The left claw of a toy robot comes in two halves, front and back, joined on a plane through the wrist axis. Yours is the back one. Zero is the lower end of the forearm's wrist bore, on that axis.

- Forearm: bore 14.55 mm, 4.25 long, open above to a wider room. The hand turns endlessly in it, must not pull out, and stays put by a 12 × 1.5 O-ring 2.2 mm up.
- Fingers: four, each 6.9 mm thick, side by side and centred on the joint plane, two to a half. They sit on two 3 mm pins, 32 long and square to that plane: 7 outward and 17.3 down, and 7.3 outward and 22.8 down.
- Thumb: its rear face lies 1 mm in front of the plane; it is fixed to the front half at 11.3 inward and 11 down, and needs support behind that point.
- Front half: threaded for a 2.2 mm screw, 7.5 down on the axis. The threaded boss ends in a 3.8 mm spigot that reaches 1.2 mm past the joint plane and locates the back half.

A blocked arm pushes with about 1 N at the fingertips. Children handle it indoors. 100,000 a year.

Half the wrist is moulded on this piece: a 14.3 mm neck, a 12 mm groove for the O-ring, and above the forearm's bore an 18 mm flange that cannot pull through. In the bore the ring is squeezed from 1.5 to about 1.28 mm. An 8.6 mm core up the middle leaves 1.7 mm of wall under the groove.

The palm opens downwards to a depth of 13.9 mm, which takes two fingers of 6.9 with 0.1 to spare. Behind that, two bosses hold the pin ends in 3.02 mm holes 2.2 mm deep. The front half closes the other end, so the pins need no press fit. The edges of the opening lean 3.5°, because steel shuts against steel there.

A cored oblong pad supports the thumb from behind. The screw's head sits in a well at the back.

The material is ABS, with 1.8 mm walls. It is tough enough for handling and takes spray paint, which is masked off the fits.

CAD program (CadQuery, mm):

```python
"""Left hand back."""

import math
import cadquery as cq

WALL, DRAFT, PIN_DRAFT = 2, 1, 0.6
SHUT_OFF = 3.5
FAR = 45  # further from a parting than any skin
SPIGOT = 1.2  # a screw boss enters its mate by this much
SCREW_CLEAR, SCREW_SPIGOT, SCREW_WELL, SCREW_TUBE, SCREW_FLOOR = 2.5, 3.8, 4.8, 7.6, 1.5
PIN = 3
PEG = 3
HAND = tuple((*row, 3.5, 3.5) for row in ((-26, -0.5, 16.5, 16.6), (-21, -2.5, 17.6, 17.5), (-17, -7, 18, 18), (-13.5, -14.5, 17.8, 17.5), (-9, -17.5, 17.3, 17), (-4.5, -18, 16, 16), (-0.4, -14, 14, 13)))
HAND_FACET, HAND_PAD = [(-13, -4.5), (-9, -11), (3, -14), (12, -20), (12, -3.5)], (12.6, 20, -18, -5)
HAND_SLOTS = (14.2, (15.4, -16), (13.4, -7.5)), (16.2, (12.2, -16), (10.4, -8.5))  # x of the upper wall; (z, y) at the two ends of the ledge below
HAND_SCREW = (0, -7.5)
FINGER_PINS = [(7, -17.3), (7.3, -22.8)]
THUMB_KEY = (-11.3, -11, 3.2)
WRIST_D, WRIST_RING, WRIST_BEARING, WRIST_FLANGE = 14.3, 12, 4.4, 18
FINGER_THICK = 6.9
THUMB_Z = 1


def sin(degrees):
    return math.sin(math.radians(degrees))


def cos(degrees):
    return math.cos(math.radians(degrees))


def tan(degrees):
    return math.tan(math.radians(degrees))


def oblong(x0, x1, y0, y1, radius=0):
    return [(x0, y0, radius), (x1, y0, radius), (x1, y1, radius), (x0, y1, radius)]


def outline(points, z=0, inset=0):
    """A closed wire through corners (x, y) or (x, y, radius), moved inward by inset."""
    turn = math.copysign(1, sum(a[0] * b[1] - a[1] * b[0] for a, b in zip(points, [*points[1:], points[0]])))
    corners = []
    for k, p in enumerate(points):
        here, last, after = (cq.Vector(q[0], q[1], z) for q in (p, points[k - 1], points[(k + 1) % len(points)]))
        come, go = (here - last).normalized(), (after - here).normalized()
        here = here + cq.Vector(-come.y - go.y, come.x + go.x, 0) * (turn * inset / (1 + come.dot(go)))
        if len(p) < 3 or not p[2]:
            corners.append([here])
            continue
        bend = math.acos(come.dot(go))
        radius = max(p[2] - inset * math.copysign(1, turn * come.cross(go).z), 0.15)
        leg = radius * math.tan(bend / 2)
        corners.append([here - come * leg, here + (go - come).normalized() * (radius / math.cos(bend / 2) - radius), here + go * leg])
    edges = []
    for corner, after in zip(corners, [*corners[1:], corners[0]]):
        if len(corner) > 1:
            edges.append(cq.Edge.makeThreePointArc(*corner))
        edges.append(cq.Edge.makeLine(corner[-1], after[0]))
    return cq.Wire.assembleEdges(edges)


def block(points, z0, z1, draft=DRAFT):
    """The outline at z0, narrowing by draft on its way to z1."""
    return cq.Solid.makeLoft([outline(points, z0), outline(points, z1, abs(z1 - z0) * tan(draft))], True)


def post(at, d, z0, z1):
    """A round post: d across at z0, thickening towards z1."""
    base = cq.Plane((at[0], at[1], z0), (cos(20), sin(20), 0), (0, 0, z1 - z0))
    long = abs(z1 - z0)
    return cq.Solid.makeCone(d / 2, d / 2 + long * tan(PIN_DRAFT), long).moved(cq.Location(base))


def lying(profile):
    """The lower half of a solid of revolution about y, from corners (radius, y)."""
    return cq.Workplane("XY").polyline(profile).close().revolve(180, (0, 0), (0, 1))


def running(steps):
    """The running total of the steps, from 0."""
    totals = [0]
    for step in steps:
        totals.append(totals[-1] + step)
    return totals


def traced(rows, count=240):
    """The rows on smooth curves that never overshoot them, in small steps."""
    steps = [math.hypot(b[0] - a[0], max(abs(b[i] - a[i]) for i in (1, 2))) for a, b in zip(rows, rows[1:])]
    rates = [[(v - u) / h for u, v in zip(a, b)] for a, b, h in zip(rows, rows[1:], steps)]
    slopes = [rates[0], *([2 * p * q / (p + q) if p * q > 0 else 0 for p, q in zip(a, b)] for a, b in zip(rates, rates[1:])), rates[-1]]
    out, k, passed = [], 0, 0
    for i in range(count + 1):
        while k < len(steps) - 1 and i * sum(steps) / count > passed + steps[k]:
            k, passed = k + 1, passed + steps[k]
        h = steps[k]
        t = (i * sum(steps) / count - passed) / h
        out.append([(1 + 2 * t) * (1 - t) ** 2 * a + t * (1 - t) ** 2 * h * p + t * t * (3 - 2 * t) * b + t * t * (t - 1) * h * q for a, b, p, q in zip(rows[k], rows[k + 1], slopes[k], slopes[k + 1])])
    return out


def between(table, column, value):
    k = min(max(sum(row[column] <= value for row in table), 1), len(table) - 1)
    a, b = table[k - 1], table[k]
    t = min(max((value - a[column]) / (b[column] - a[column]), 0), 1)
    return [u + (v - u) * t for u, v in zip(a, b)]


def moved_in(table, wall):
    """The traced rows of the surface that lies one wall further in (or out, if it is negative)."""
    first, last, way, out = table[0][0] + wall, table[-1][0] - wall, math.copysign(1, wall), []
    for k in range(121):
        y = first + (last - first) * (1 - cos(1.5 * k)) / 2
        ball = [(between(table, 0, y + wall * sin(a)), abs(wall) * cos(a)) for a in range(-90, 91, 10) if table[0][0] - 0.01 < y + wall * sin(a) < table[-1][0] + 0.01]
        x0, x1, high = (s * way * min(s * way * row[i] - reach for row, reach in ball) for i, s in ((1, -1), (2, 1), (3, 1)))
        out.append([y, x0, x1, high, *between(table, 0, y)[4:]])
    return out


def arch(y, x0, x1, high, n0, n1, sunk, lean, tilt):
    """Half a section at y, from x0 to x1 on the parting. n0, n1: how full its two shoulders are (2 an ellipse, 5 nearly square)."""
    half, fine = (x1 - x0) / 2, []
    lean = min(lean * high, 0.5 * half)
    for k in range(181):
        power = 2 / (n1 if k < 90 else n0)
        rise = sin(k) ** power if 0 < k < 180 else 0
        fine.append(((x0 + x1) / 2 + (half - lean * rise) * math.copysign(abs(cos(k)) ** power, cos(k)), (high + sunk) * rise - sunk))
    fine = [(*p, run) for p, run in zip(fine, running(math.dist(a, b) for a, b in zip(fine, fine[1:])))]
    step = fine[-1][2] / 12
    points = [cq.Vector(x, y + tilt * z, -z) for x, z, _ in (between(fine, 2, k * step) for k in range(13))]
    ways = [cq.Vector(-lean, way * tilt * high, -way * high).normalized() * step for way in (1, -1)]
    spline = cq.Edge.makeSpline(points, tangents=ways, parameters=list(range(13)), scale=False)
    return cq.Wire.assembleEdges([spline, cq.Edge.makeLine(points[-1], points[0])])


def shell(rows, wall=0, count=22):
    """A smooth half body below z = 0 through rows (y, x0, x1, height, n0, n1), drafted all round.
    With wall: the room inside it, which reaches 0.5 past the parting, or a skin outside it."""
    table = moved_in(traced(rows), wall) if wall else traced(rows)
    runs = running(math.hypot(b[0] - a[0], max(abs(b[i] - a[i]) for i in (1, 2, 3))) for a, b in zip(table, table[1:]))
    table = [(*row, run) for row, run in zip(table, runs)]
    picked = [between(table, 6, k * table[-1][6] / (count - 1)) for k in range(count)]
    wires = []
    for k, row in enumerate(picked):
        a, b = picked[max(k - 1, 0)], picked[min(k + 1, count - 1)]
        steep = min(math.hypot(1, max(abs(b[1] - a[1]), abs(b[2] - a[2])) / (b[0] - a[0])), 3)
        tilt = tan(DRAFT) * (1 - 2 * (row[0] - table[0][0]) / (table[-1][0] - table[0][0]))
        wires.append(arch(*row[:6], 0.5 if wall > 0 else 0, tan(2 * DRAFT) * steep, tilt))
    return cq.Solid.makeLoft(wires)


def screw_well(at):
    """The well for a screw's head, with its floor and the recess for the boss of the other half."""
    recess, mouth = SPIGOT + 0.1, SCREW_SPIGOT / 2 + 0.1
    floor = recess + SCREW_FLOOR  # where the screw's head bears
    profile = [(0, recess - 1.5), (mouth + 0.3, recess - 1.5), (mouth, recess - 0.9), (mouth, recess), (SCREW_CLEAR / 2, recess), (SCREW_CLEAR / 2, floor), (SCREW_WELL / 2, floor), (SCREW_WELL / 2 + (FAR - floor) * tan(PIN_DRAFT), FAR), (0, FAR)]
    return (
        cq.Workplane("XZ")
        .polyline([(r, -z) for r, z in profile])
        .close()
        .revolve(360, (0, 0), (0, 1))
        .rotate((0, 0, 0), (0, 0, 1), 20)
        .translate((at[0], at[1], 0))
    )


FINGERS_HALF = 2 * FINGER_THICK + 0.1
WRIST_RING_Y = WRIST_BEARING / 2


def thumb_key(d, z0, z1):
    """An oblong post or core, d wide at z0 and thickening towards z1."""
    x, y, long = THUMB_KEY
    return block(oblong(x - (long + d) / 2, x + (long + d) / 2, y - d / 2, y + d / 2, d / 2 - 0.3), z0, z1, -PIN_DRAFT)


def ledge(a, b):
    """The room beyond a sloping ledge, from (z, y) to (z, y)."""
    points = [(-a[0], a[1] - 1), (-b[0], b[1] + 1), (-FAR - 2, b[1] + 1), (-FAR - 2, a[1] - 1)]
    return cq.Workplane("ZY", origin=(10, 0, 0)).polyline(points).close().extrude(-15).val()


# the skin, with its raised facet and slotted pad
pad = block(oblong(*HAND_PAD), 1, -FAR)
slots = [block(oblong(x, 22, a[1], b[1], 0.3), -4, -FAR - 1, -PIN_DRAFT).intersect(ledge(a, b)) for x, a, b in HAND_SLOTS]
raised = shell(HAND, -0.7)
skin = shell(HAND).fuse(
    raised.intersect(block(HAND_FACET, -8, -FAR)),
    raised.intersect(pad),
    shell(HAND, -1.1).intersect(pad.cut(*slots)),
)

# the wrist
r, top = WRIST_D / 2, WRIST_BEARING + 0.2
groove = [(r, WRIST_RING_Y - 0.95), (WRIST_RING / 2, WRIST_RING_Y - 0.95), (WRIST_RING / 2, WRIST_RING_Y + 0.95), (r, WRIST_RING_Y + 0.95)]
wrist = lying([(0, -1.5), (r, -1.5), *groove, (r, top), (WRIST_FLANGE / 2, top), (WRIST_FLANGE / 2, top + 1.7), (0, top + 1.9)])
wrist_bore = lying([(0, -3), (WRIST_RING / 2 - 1.7, -3), (WRIST_RING / 2 - 1.7, 9), (0, 9)])

# the room inside, around the screw's tube, the finger pins and the thumb's key
fingers = [(-5, -30), (13.75, -30), (13.75, -12.55, 2.6), (0.15, -12.55, 2.6), (0.15, -20.5), (-5, -20.5)]
room = (
    cq.Workplane(obj=shell(HAND, WALL - 0.2))
    .union(block(fingers, 1, -FINGERS_HALF, SHUT_OFF))
    .cut(post(HAND_SCREW, SCREW_TUBE, 0, -FAR))
)
for at in FINGER_PINS:
    room = room.cut(post(at, PIN + 3.2, -FINGERS_HALF, -FAR))
room = room.cut(thumb_key(PEG + 2.6, 0, -FAR))

pin_holes = cq.Workplane("XY").pushPoints(FINGER_PINS).circle((PIN + 0.02) / 2).extrude(-(FINGERS_HALF + 2.2))

result = (
    cq.Workplane(obj=skin.clean())
    .union(wrist)
    .cut(room)
    .union(thumb_key(PEG + 2.4, THUMB_Z - 0.05, -1))
    .cut(thumb_key(PEG - 0.4, -11, THUMB_Z + 1))  # cores the thumb's seat
    .cut(screw_well(HAND_SCREW))
    .cut(wrist_bore)
    .cut(pin_holes)
)
```
